A small hydraulic tank is filled through this part, which then holds the tank's breather.

- Tank: a level tube of mild steel, 133 mm outside diameter, wall 3 mm. The part stands radially in a 24 mm hole through its wall, leaning 30 degrees from upright.
- Breather: G3/8 male thread, 11 mm long, with a 22 mm hexagon that seals on the part's end face. A spanner must get round it.
- Mineral oil, no pressure, but the joint to the tank must be tight.
- Oil is poured in by hand, 2.2 litres at a fill.
- The tank is painted outside.
- Yearly need: 150.

A 3 mm wall holds little more than two turns of a G3/8 thread, so the thread needs a neck of its own. It is a plain ring, 23.8 mm outside and 24 mm long, tapped G3/8 right through. The wall of about 3.5 mm gives the breather's hexagon a face to seal on.

The neck is set 4.5 mm into the tank. The wall takes 3 mm of that, and over the neck's width the tube curves away by 1.1 mm, so its foot passes right through all round. The other 19.5 mm stand outside and lift the hexagon clear for a spanner.

S235 matches the tank and welds to it without trouble. The ring is turned, tapped and parted from bar, and painted with the tank.

The part in FreeCAD (millimetres):

```python
"""Filler neck."""

import FreeCAD as App
import Part
from FreeCAD import Vector

G38 = 16.66

bore = G38
outside = 23.8
length = 24

neck = Part.makeCylinder(outside / 2, length)
result = neck.cut(Part.makeCylinder(bore / 2, length))
Part.show(result)
```
